On a data glove for the right hand, this arm carries the thumb's mechanism round the ball of the thumb, swinging from −10° to +50° on a 4.04 mm steel axle that is fast in it and turns in two housing knuckles 8.5 mm apart, with 3.6 mm of room round the axis and stops that meet the arm 2 mm either side of its middle plane. With X forward along the axle from 1.75 mm behind the front knuckle, Y outward and Z up, the thumb's post stands at (−18.5, 31.3, −38.2), points along (−0.22, 0.97, 0.09), and needs an aluminium seat of 11.6 × 8.6 × 3 mm sunk flush there, an M2.5 × 6 countersunk screw from behind, and space for the thumb to pitch down by 25°. A 1 mm lead follows the arm, 5 N on the thumb's tip twists the post by up to 730 N·mm, hands sweat, and 300 are needed a year.

The post sits nearly 50 mm from the axle and faces another way, so the arm has to curve and twist. Laser-melted AlSi10Mg gives that shape without a tool. Its supports are cut off, it is blasted and anodised against sweat, and then only the axle's hole is reamed.

- **Tongue:** 8 mm long, so 0.25 mm is free at each knuckle. Its 4.07 mm bore leaves the axle 0.03 mm of play for retaining compound, which is run in where the lead's groove bares the axle, so that none is carried into the knuckles. A press fit with a grip of 0.02 mm would take about 1 kN, and the housing's nylon knuckle ahead of the tongue would break under it. The neck is 4 mm thick to suit the stops.
- **Strip:** 17 mm wide and 3 mm thick, with an open groove of 1.4 × 1.2 mm in which the lead is laid.
- **Pad:** 4.7 mm thick, with a recess 0.1 mm larger all round than the seat. A boss under it adds 1 mm so that the screw's head sinks in. A bevel ahead of the post clears the pitching thumb.

The neck is the weak place. It thins to 3.1 mm at the strip, where 730 N·mm gives about 35 MPa in shear, more at the groove. Sintered PA12 would be lighter, but it yields near 28 and would miss the full load, by a quarter at least. The knuckles leave it no more width, and the 4 mm that the stops allow, if kept up to the strip, would see 23 MPa without the groove and up to 63 with it, as only 2.3 mm is left there. That is not safe in PA12, so the arm is of AlSi10Mg, though it weighs 8 g that way instead of 3. That alloy yields near 115 MPa in shear, and even a neck as thin all across as it is at the groove, 1.8 mm, would see only about 99.

The model, in CadQuery:

```python
"""Thumb bracket, laser-melted in AlSi10Mg. In the frame of its hinge: a tongue, a curved strip with an open groove for the thumb's lead under it, and the pad that takes the thumb's seat."""

import math
import cadquery as cq

GAP = 0.2  # between pieces that pass each other
JOURNAL = 4
RUN, PRESS = 0.03, 0.04  # play of a pin in a bonded seat; what the axle measures over its nominal size
AXLE_BORE = JOURNAL + PRESS + RUN  # reamed after anodising; the axle is set in it with retaining compound
THUMB_PITCH = (-20, 25)
SEAT_LOW, TONGUE_END, POCKET_R = 7.3, 3.25, 1.3  # the aluminium tongue under a post
POST_SCREW_L = 5
THUMB_SCREW_L = 6
POST_SCREW_HEAD = 5.6
POST_SCREW_HOLE = 2.7
SWEEP_FROM, SWEEP_FLARE, SWEEP_HALF, SWEEP_STEP = -1.5, 2, 8.2, 2.2  # the bevel that a pitching root needs in its holder; it steps out where the cover of a spread root dips into it
LEDGE = 87
AXIS_Z = 75
LEDGE_UP = LEDGE - AXIS_Z
SPREAD = 40
THUMB_AT = (17, -33, 50)
THUMB_YAW = 33.5
THUMB_ROLL = 85
SWING_AT = (-4.9, -20.4, 89.2)
SWING_YAW = 21
TONGUE = (-6.5, 1.5)
TONGUE_R = 3.4
NECK_T = 4
BRACKET_W = 17
BRACKET_T = 3
BRACKET_FROM = 9.2
BRACKET_AHEAD = 2.5
BRACKET_PAD_X = 1
BRACKET_PAD_Y = 7
SHOULDER_R = 2
GROOVE_W, GROOVE_DEEP = 1.4, 1.2  # the open groove of the thumb's lead
YOKE_FRONT = -1.5
THUMB_SEAT, THUMB_SEAT_LOW, THUMB_BOSS_R, RIM = (-8.3, -5.3), 9, 4.5, 1.5  # the thumb's, sunk in its bracket: rear corner, underside, the boss under it; metal round a seat. The bracket's pad reaches back to take it


def polar(radius, angle, centre=(0, 0)):
    return centre[0] + radius * math.cos(math.radians(angle)), centre[1] + radius * math.sin(math.radians(angle))


THUMB_BASE = cq.Location(THUMB_AT, (0, 0, 1), 180 + THUMB_YAW) * cq.Location((0, 0, 0), (1, 0, 0), -THUMB_ROLL)
THUMB_SCREW_Z = SEAT_LOW + POST_SCREW_L - THUMB_SCREW_L
SWING = cq.Location(SWING_AT, (0, 0, 1), 180 + SWING_YAW)  # X forward along the hinge, Y outward
TONGUE_X = sum(TONGUE) / 2


def position(place):
    return cq.Vector(*place.toTuple()[0])


def way(place, x, y, z):
    return position(place * cq.Location((x, y, z))) - position(place)


def countersink(hole, head, depth):
    """The room of a countersunk screw along Z, from its head on."""
    profile = [(0, 0), (head / 2, 0), (hole / 2, (head - hole) / 2), (hole / 2, depth), (0, depth)]
    return cq.Workplane("XZ").polyline(profile).close().revolve(360, (0, 0, 0), (0, 1, 0))


def thumb_seat(play=0.0):
    (x, y), half, front = (v - play for v in THUMB_SEAT), TONGUE_END + play, YOKE_FRONT + play
    return (
        cq.Workplane("XY", origin=(0, 0, THUMB_SEAT_LOW))
        .moveTo(x, y)
        .lineTo(front, y)
        .lineTo(front, -half)
        .lineTo(0, -half)
        .threePointArc((half, 0), (0, half))
        .lineTo(x, half)
        .close()
        .extrude(LEDGE_UP - THUMB_SEAT_LOW)
        .edges("|Z and (<X or <Y)")
        .fillet(0.5)
        .edges("|Z")
        .edges(cq.selectors.NearestToPointSelector((front, -half, (LEDGE_UP + THUMB_SEAT_LOW) / 2)))
        .fillet(POCKET_R)
    )


def sweep_room(start, pitch):
    """The bevel that a pitching root needs ahead of its post; it flares with the spread."""
    wide = SWEEP_FLARE + SWEEP_STEP, SWEEP_HALF + SWEEP_STEP
    half = [(start, SWEEP_HALF), (SWEEP_FLARE, SWEEP_HALF), wide, polar(16, SPREAD / 2, wide)]
    bevel = (
        cq.Workplane("XZ")
        .polyline([(start, LEDGE_UP), polar(30, -pitch, (start, LEDGE_UP)), (30, LEDGE_UP + 1), (start, LEDGE_UP + 1)])
        .close()
        .extrude(20, both=True)
    )
    return (
        cq.Workplane("XY")
        .polyline(half + [(x, -y) for x, y in reversed(half)])
        .close()
        .extrude(LEDGE_UP + 1)
        .intersect(bevel)
    )


def bracket_stations():
    """Planes along the thumb bracket's arc, in its hinge's frame: x across the strip, y out of it."""
    pad = SWING.inverse * THUMB_BASE * cq.Location((BRACKET_PAD_X, -BRACKET_PAD_Y - 3, LEDGE_UP - BRACKET_T / 2))
    start, end = cq.Vector(TONGUE_X, BRACKET_FROM, 0), position(pad)
    path = cq.Edge.makeBezier([start, start + cq.Vector(0, 15, 0), end - way(pad, 0, 1, 0) * 12, end])
    planes = []
    for k in range(8):
        t = k / 7
        width, ahead = cq.Vector(1, 0, 0) * (1 - t) + way(pad, 1, 0, 0) * t, path.tangentAt(t)
        planes.append(cq.Plane(path.positionAt(t), width - ahead * width.dot(ahead), ahead * -1))
    return planes


rear, front = BRACKET_AHEAD - BRACKET_W / 2, BRACKET_AHEAD + BRACKET_W / 2
low, base, stations = -BRACKET_T / 2, SWING.inverse * THUMB_BASE, bracket_stations()

# the curved strip
strip = cq.Wire.makePolygon(
    [
        (rear, low, 0),
        (-GROOVE_W / 2, low, 0),
        (-GROOVE_W / 2, low + GROOVE_DEEP, 0),
        (GROOVE_W / 2, low + GROOVE_DEEP, 0),
        (GROOVE_W / 2, low, 0),
        (front, low, 0),
        (front, -low, 0),
        (rear, -low, 0),
    ],
    close=True,
)
strip = strip.fillet2D(0.8, [v for v in strip.Vertices() if abs(v.X) > GROOVE_W])
sections = [strip.moved(cq.Location(plane)) for plane in stations]
strip_end = cq.Solid.extrudeLinear(sections[-1], [], way(base, 0, 1, 0))

# the pad and the boss under it, in the thumb's frame
edge, end, (x, y) = -BRACKET_PAD_Y - 3, BRACKET_PAD_X + front, (v - RIM for v in THUMB_SEAT)
pad = (
    cq.Workplane("XY", origin=(0, 0, SEAT_LOW))
    .polyline([(BRACKET_PAD_X + rear, edge + 0.5), (end, edge + 0.5), (end, BRACKET_PAD_Y - 2), (x, BRACKET_PAD_Y - 2), (x, y)])
    .close()
    .extrude(LEDGE_UP - SEAT_LOW)
    .edges("|Z and <X")
    .fillet(2)
)
boss = cq.Workplane("XY", origin=(0, 0, THUMB_SCREW_Z)).circle(THUMB_BOSS_R).extrude(SEAT_LOW - THUMB_SCREW_Z)
screw = countersink(POST_SCREW_HOLE, POST_SCREW_HEAD, THUMB_SEAT_LOW - THUMB_SCREW_Z).translate((0, 0, THUMB_SCREW_Z))

bracket = (
    cq.Workplane(obj=cq.Solid.makeLoft(sections))
    .union(cq.Workplane(obj=strip_end))
    .union(cq.Workplane(obj=pad.val().moved(base)))
    .union(cq.Workplane(obj=boss.val().moved(base)))
    .cut(cq.Workplane(obj=sweep_room(SWEEP_FROM - 1, THUMB_PITCH[1]).val().moved(base)))
    .cut(cq.Workplane(obj=thumb_seat(GAP / 2).val().moved(base)))
    .cut(cq.Workplane(obj=screw.val().moved(base)))
)

# the shoulder beside the tongue
shoulder = BRACKET_FROM + SHOULDER_R
corner_r = SHOULDER_R - 0.1
bracket = bracket.cut(
    cq.Workplane("XY", origin=(0, 0, -NECK_T))
    .moveTo(TONGUE[1], 0)
    .lineTo(TONGUE_X + front + 1, 0)
    .lineTo(TONGUE_X + front + 1, shoulder)
    .lineTo(TONGUE_X + front, shoulder)
    .lineTo(TONGUE_X + front, BRACKET_FROM + corner_r)
    .tangentArcPoint((TONGUE_X + front - corner_r, BRACKET_FROM), relative=False)
    .lineTo(TONGUE[1], BRACKET_FROM)
    .close()
    .extrude(2 * NECK_T)
)

# the tongue, with the bore of the axle
tongue_w = TONGUE[1] - TONGUE[0]
tongue = (
    cq.Workplane("YZ", origin=(TONGUE[0], 0, 0))
    .circle(TONGUE_R)
    .extrude(tongue_w)
    .polyline(
        [
            (0, -NECK_T / 2),
            (BRACKET_FROM - 2, -NECK_T / 2),
            (BRACKET_FROM + 0.3, low),
            (BRACKET_FROM + 0.3, -low),
            (BRACKET_FROM - 2, NECK_T / 2),
            (0, NECK_T / 2),
        ]
    )
    .close()
    .extrude(tongue_w)
    .moveTo(0, 0)
    .circle(AXLE_BORE / 2)
    .cutBlind(tongue_w)
)

# the lead's groove goes on under the tongue
groove = cq.Workplane("XY", origin=(TONGUE_X - GROOVE_W / 2, -TONGUE_R - 1, -TONGUE_R - 1)).box(
    GROOVE_W, BRACKET_FROM + 0.5 + TONGUE_R + 1, low + GROOVE_DEEP + TONGUE_R + 1, centered=False
)

result = bracket.union(tongue).cut(groove)
```
